In a fibre plug, the cable's aramid yarn and jacket must be anchored to the plastic tail body so that a 50 N pull never reaches the glass. The anchor's front face is the datum: the tail body is moulded round its first 3.1 mm, inside a spigot that is 4.0 mm in diameter and narrows to 3.8 mm at its end. A soft metal sleeve is then crimped round the rest. It reaches from 3.1 to 12.1 mm, with a 3.2 mm bore for the yarn up to 6.9 mm and a 2.4 mm neck for the jacket from 7.5 mm. The jacket is 2.0 mm outside with a 0.3 mm wall, and a 0.9 mm buffered fibre must slide freely through the middle. Output is 800,000 a year.

Crimping needs a hard core, so this is a brass post, turned, knurled, drilled and grooved from bar in one set-up. Its 1.0 mm bore gives the buffer 0.05 mm all round and shields it from the squeeze.

The front 6.7 mm is 2.8 mm in diameter, which leaves at least 0.5 mm of plastic in the spigot and 0.2 mm all round for yarn under the open sleeve. Two grooves, 1.1 mm wide and 2.3 mm in diameter, lie at 1.0 and 4.4 mm. The first locks the plastic: 50 N on its 2.0 mm² shoulder is 25 MPa. The second lets the sleeve press the yarn into a bend.

A 45° cone leads down to a 1.65 mm tail, 3 mm long, that goes inside the jacket and backs it against the neck. The tail's end tapers to 1.45 mm, close to the jacket's 1.4 mm bore, so the jacket can be started over it.

CAD program (FreeCAD, mm):

```python
"""Crimp post. Knurl and groove lock it in the rear body, knurl and second groove hold the yarn, and the tail backs the jacket from inside."""

import FreeCAD as App
import Part
from FreeCAD import Vector

CHAMFER = 0.2
POST_D = 2.8
POST_BORE = 1
KNURL_LENGTH = 6.7
TAIL_D = 1.65
TAIL_LENGTH = 3
ANCHOR_GROOVE, YARN_GROOVE, GROOVE_WIDTH, GROOVE_D = 1, 4.4, 1.1, 2.3
TAIL_Z = KNURL_LENGTH + (POST_D - TAIL_D) / 2
POST_LENGTH = TAIL_Z + TAIL_LENGTH

# The knurl is drawn plain
profile = [(POST_BORE / 2, 0), (POST_D / 2, 0)]
for z in (ANCHOR_GROOVE, YARN_GROOVE):
    profile += [
        (POST_D / 2, z), (GROOVE_D / 2, z),
        (GROOVE_D / 2, z + GROOVE_WIDTH), (POST_D / 2, z + GROOVE_WIDTH),
    ]
profile += [
    (POST_D / 2, KNURL_LENGTH), (TAIL_D / 2, TAIL_Z), (TAIL_D / 2, POST_LENGTH - 2 * CHAMFER),
    (TAIL_D / 2 - CHAMFER / 2, POST_LENGTH), (POST_BORE / 2, POST_LENGTH),
]
points = [Vector(x, 0, z) for x, z in profile]
face = Part.Face(Part.makePolygon(points + points[:1]))

result = face.revolve(Vector(0, 0, 0), Vector(0, 0, 1), 360)
Part.show(result)
```
